This housing holds the first two planetary stages of a 200 N m tightening spindle and serves as their ring gear. Zero is its rear face; the front joint is at 62 mm.
- Planets: module 0.8, 22 teeth, 25° pressure angle, on a radius of 16.8 mm around 20-tooth suns, at 9.1 to 21.1 and 36.1 to 48.1 mm. Carriers are 45 mm across.
- Rear: an adapter 76 mm across, with a 54.95 mm spigot 3 mm long and four M4 screws at radius 32.5, at 30°, 150°, 210° and 330°.
- Front: a bearing plate, 54.95 mm across, enters by 4 mm. Two M5 screws at radius 34.5, at 0° and 180°, are driven from the rear. Two 4 mm dowels at radius 31.5, at 14° and 194°, stand out 5 mm.

The front joint carries 56 N m, both ways. Grease inside, oil mist outside. Annual quantity 400.

Cutting the teeth into the case saves a separate ring and its fit. The geometry calls for 64 teeth, and one broach pass serves both stages. The case is turned from 42CrMo4 tube, broached, and induction-hardened where the planets run.

A broach must pass right through, so both 55 mm pilots are wider than the 53.1 mm tooth spaces. They are ground after hardening to keep the stages in line.

The body is 58 mm across, which leaves 2.4 mm behind the teeth and lets the M5 heads sit beside it. The rear flange is round, 76 mm across and 11 mm thick, deep enough for blind M4 threads. Two 5 mm holes in it let the driver through to the M5 screws.

The front flange is 10 mm thick and has ears only at those screws. The dowels take 56 / 0.063 = 890 N each. Their holes are reamed to 4.05 mm, so the case slips on and off.

The part in CadQuery (millimetres):

```python
"""Rear gear case."""

import math
import cadquery as cq

EDGE = 0.4
PITCH = {2: 0.4, 2.5: 0.45, 3: 0.5, 4: 0.7, 5: 0.8, 6: 1, 8: 1.25, 12: 1.5}
CLEAR = {2: 2.4, 2.5: 2.9, 3: 3.4, 4: 4.5, 5: 5.5}
REAM_STOCK, REAM_RUNOUT = 0.2, 0.6
REAR_CASE_L = 62
SPIGOT_L = 3
ADAPTER_D = 76
CASE_PILOT = 55
CASE_SPIGOT_L = 4
ADAPTER_SCREW_R = 32.5
ADAPTER_SCREW_ANGLES = (30, 150, 210, 330)
FLANGE_D, EAR_D, EAR_R, BOLT_R, CASE_BLEND = 63, 15, 32, 34.5, 2
FLANGE_CORE = CASE_PILOT + 2
REAR_CASE_D = 58
ROUND_FLANGE_L = 11
BOLTED_FLANGE_L = 10
DOWEL_L = 10
DOWEL_R = 31.5
DOWEL_ANGLES = (14, 194)
DOWEL_SLIP = 4.05
DRIVER_HOLE = 5
DOWEL_DEPTH = DOWEL_L / 2 + 0.5
M4_TAP = 7.2
SMALL_PLANET, SMALL_RING = (0.8, 22), (0.8, 64)
PRESSURE_ANGLE = 25
BROACH_BORE = {SMALL_RING: 50}
END_PLAY = 0.1
REAR_CASE_OUT = [(0, ADAPTER_D), (ROUND_FLANGE_L, REAR_CASE_D), (REAR_CASE_L, 0)]
REAR_CASE_IN = [(0, CASE_PILOT), (SPIGOT_L + 0.5, BROACH_BORE[SMALL_RING]), (REAR_CASE_L - CASE_SPIGOT_L - END_PLAY, CASE_PILOT), (REAR_CASE_L, 0)]


def polar(r, angle):
    return r * math.cos(math.radians(angle)), r * math.sin(math.radians(angle))


def ring_of(r, angles=(0, 180)):
    return [polar(r, a) for a in angles]


def contour(steps, inside=False):
    """The (r, z) corners of a turned outline, with a chamfer on every edge that stands out."""
    out = -1 if inside else 1
    radii = [None] + [d / 2 for _, d in steps[:-1]] + [None]
    points = []
    for (z, _), before, after in zip(steps, radii, radii[1:]):
        rise = 9 if before is None else -9 if after is None else out * (after - before)
        c = min(EDGE, abs(rise) / 2)
        if rise > 0:
            points += [(before, z)] * (before is not None) + [(after - out * c, z), (after, z + c)]
        else:
            points += [(before, z - c), (before - out * c, z)] + [(after, z)] * (after is not None)
    return points


def half_tooth(gear, r):
    """The angle from the middle of a tooth to its flank at radius r."""
    alpha, pitch_r = math.radians(PRESSURE_ANGLE), gear[0] * gear[1] / 2
    roll = math.acos(min(pitch_r * math.cos(alpha) / r, 1))
    return math.degrees(math.pi * gear[0] / 2 / (2 * pitch_r) + math.tan(alpha) - alpha - math.tan(roll) + roll)


def teeth(gear):
    """Involute outline of the hole that a broach leaves for teeth with one on +x."""
    m, count = gear
    pitch_r, step = m * count / 2, 360 / count
    low, top = BROACH_BORE[gear] / 2, pitch_r + 1.2 * m
    root_r = low - 0.2
    at_low, at_pitch, at_top = [half_tooth(gear, r) for r in (low, pitch_r, top)]
    outline = cq.Workplane("XY").moveTo(*polar(root_r, -at_low))
    for k in range(count):
        middle = k * step
        if k:
            outline = outline.lineTo(*polar(root_r, middle - at_low))
        outline = (
            outline.lineTo(*polar(low, middle - at_low))
            .threePointArc(polar(pitch_r, middle - at_pitch), polar(top, middle - at_top))
            .lineTo(*polar(top, middle + at_top))
            .threePointArc(polar(pitch_r, middle + at_pitch), polar(low, middle + at_low))
            .lineTo(*polar(root_r, middle + at_low))
        )
    return outline.close()


def ring_teeth(ring, planet, length):
    """A planet with an even number of teeth wants a tooth of the ring on +x."""
    return teeth(ring).extrude(length).rotate((0, 0, 0), (0, 0, 1), 0 if planet[1] % 2 else 180 / ring[1])


def eared_outline(z):
    touch = math.degrees(math.acos((FLANGE_D - EAR_D) / 2 / EAR_R))
    (bx, by), (ex, ey) = polar(FLANGE_D / 2, touch), polar(EAR_D / 2, touch)
    return (
        cq.Workplane("XY", origin=(0, 0, z))
        .moveTo(-bx, by)
        .threePointArc((0, FLANGE_D / 2), (bx, by))
        .lineTo(EAR_R + ex, ey)
        .threePointArc((EAR_R + EAR_D / 2, 0), (EAR_R + ex, -ey))
        .lineTo(bx, -by)
        .threePointArc((0, -FLANGE_D / 2), (-bx, -by))
        .lineTo(-EAR_R - ex, -ey)
        .threePointArc((-EAR_R - EAR_D / 2, 0), (-EAR_R - ex, ey))
        .close()
    )


def pilot_depth(size, thread):
    return thread + 2 * PITCH[size]


def blind_hole(size, depth, drill, deep):
    section = [(0, 0), (size, 0), (size, depth), (drill, depth), (drill, deep), (0, deep + drill / 2 * math.tan(math.radians(20)))]
    return (
        cq.Workplane("XZ")
        .polyline([(across / 2, -down) for across, down in section])
        .close()
        .revolve(360, (0, 0, 0), (0, 1, 0))
        .val()
    )


def tapped(size, thread):
    """A blind tapped hole along -z: thread, pilot hole and the drill's point."""
    return blind_hole(size, thread, size - PITCH[size], pilot_depth(size, thread))


def reamer_drill(size):
    return round(size - REAM_STOCK, 1)


def reamed(size, depth):
    """A blind reamed hole along -z, with the drilled run-out under it."""
    return blind_hole(size, depth, reamer_drill(size), depth + REAM_RUNOUT)


flange = eared_outline(REAR_CASE_L).circle(FLANGE_CORE / 2).extrude(-BOLTED_FLANGE_L)

case = (
    cq.Workplane("XZ")
    .polyline(contour(REAR_CASE_OUT) + contour(REAR_CASE_IN, True)[::-1])
    .close()
    .revolve(360, (0, 0, 0), (0, 1, 0))
)
case = (
    case.edges("%CIRCLE")
    .filter(lambda e: abs(e.radius() - REAR_CASE_D / 2) < 0.001 and abs(e.Center().z - ROUND_FLANGE_L) < 0.001)
    .fillet(CASE_BLEND)
    .union(flange)
)

front = cq.Workplane("XY", origin=(0, 0, REAR_CASE_L))
rear = cq.Workplane(cq.Plane(origin=(0, 0, 0), xDir=(1, 0, 0), normal=(0, 0, -1)))
dowel_hole = reamed(DOWEL_SLIP, DOWEL_DEPTH)
screw_hole = tapped(4, M4_TAP)

case = (
    case.copyWorkplane(front)
    .pushPoints(ring_of(BOLT_R))
    .hole(CLEAR[5], BOLTED_FLANGE_L)
    .pushPoints(ring_of(DOWEL_R, DOWEL_ANGLES))
    .cutEach(lambda loc: dowel_hole.moved(loc), True)
)
case = (
    case.copyWorkplane(rear)
    .pushPoints(ring_of(BOLT_R))
    .hole(DRIVER_HOLE, ROUND_FLANGE_L)
    .pushPoints(ring_of(ADAPTER_SCREW_R, ADAPTER_SCREW_ANGLES))
    .cutEach(lambda loc: screw_hole.moved(loc), True)
)

result = case.cut(ring_teeth(SMALL_RING, SMALL_PLANET, REAR_CASE_L))
```
